We need the tip of a pallet stacker's fork. It has to find the opening of a pallet when the truck arrives slightly askew, and it houses a sensor that looks ahead.

Datum: the fork's end, its middle and its lower edge. The fork is an inverted steel channel, 185 wide, 65 high and 8 thick, with 20 mm outer corner radii; the tip continues it. The tip may be up to 170 long. From below, a support leg 120 wide reaches 5 mm in, up to a height of 55, and its roller, 88 wide, reaches 19 mm in.

The sensor is 22 wide, 48 long and 20 high, with M4 threads in its top, 70 and 100 from the datum. Its 14 mm lens looks forward, 12 below that top. The pallet's end board presses down with 3.3 kN about 70 mm out. 400 a year.

A tip that finds its hole must taper both ways. Mine narrows by 13° a side into a 76 mm nose radius, and its lower edge rises 30 mm over 138 mm, so only 35 mm of height arrives first. Folded from plate, that shape would need several pieces and seams just where it strikes. At 400 a year I cast it in steel by lost wax.

The wall is 8 mm throughout, with the fork's section and 20 mm edges at the root, so the weld joins like to like. The gate sits on that end. Underneath it stays open for leg, roller and sensor.

Strength is no issue: 3.3 kN x 70 mm on the root's 17.5 cm³ is 13 MPa.

The sensor screws up against the roof with two countersunk M4 screws, flush so that pallets slide over them. A 24 mm wide window through the nose gives the 14 mm lens its view.

CAD program (CadQuery, mm):

```python
"""Fork toe."""

import math
import cadquery as cq


def sin(a):
    return math.sin(math.radians(a))


def cos(a):
    return math.cos(math.radians(a))


CLEAR = {3: 3.4, 4: 4.5, 5: 5.5, 6: 6.6, 8: 9, 10: 11, 12: 13.5, 16: 17.5}
SINK = 2.24  # ISO 10642 head over its thread
FORK_W = 185
FORK_H = 65
FORK_T = 8
FORK_BEND = 12
TOE_L, TOE_TAPER, TOE_RISE, TOE_WINDOW = 138, 13, 30, 24
TIP_SENSOR_Y = 85
TIP_SCREWS = 30

TOE_R = (FORK_W / 2 * cos(TOE_TAPER) - TOE_L * sin(TOE_TAPER)) / (1 - sin(TOE_TAPER))


def toe_body(t):
    """The fork's toe as a solid, t inside its skin."""
    r, w = TOE_R - t, FORK_W / 2 - t / cos(TOE_TAPER)
    touch = (r * cos(TOE_TAPER), TOE_L - TOE_R + r * sin(TOE_TAPER))
    return (
        cq.Workplane("XY")
        .moveTo(-w, 0)
        .lineTo(w, 0)
        .lineTo(*touch)
        .threePointArc((0, TOE_L - t), (-touch[0], touch[1]))
        .close()
        .extrude(FORK_H - t)
        .faces(">Z")
        .edges("not <Y")
        .fillet(FORK_BEND + FORK_T - t)
    )


def toe_casting():
    below_sole = (
        cq.Workplane("YZ")
        .polyline([(0, 0), (2 * TOE_L, 0), (2 * TOE_L, 2 * TOE_RISE)])
        .close()
        .extrude(FORK_W, both=True)
    )
    window = (
        cq.Workplane("XY")
        .box(TOE_WINDOW, TOE_R + 1, FORK_H - FORK_T - 3, centered=(True, False, False))
        .translate((0, TOE_L - TOE_R, 0))
    )
    return toe_body(0).cut(toe_body(FORK_T)).cut(below_sole).cut(window)


result = (
    toe_casting()
    .faces(">Z")
    .workplane(origin=(0, TIP_SENSOR_Y, FORK_H))
    .pushPoints([(0, -TIP_SCREWS / 2), (0, TIP_SCREWS / 2)])
    .cskHole(CLEAR[4], 4 * SINK, 90)
)
```
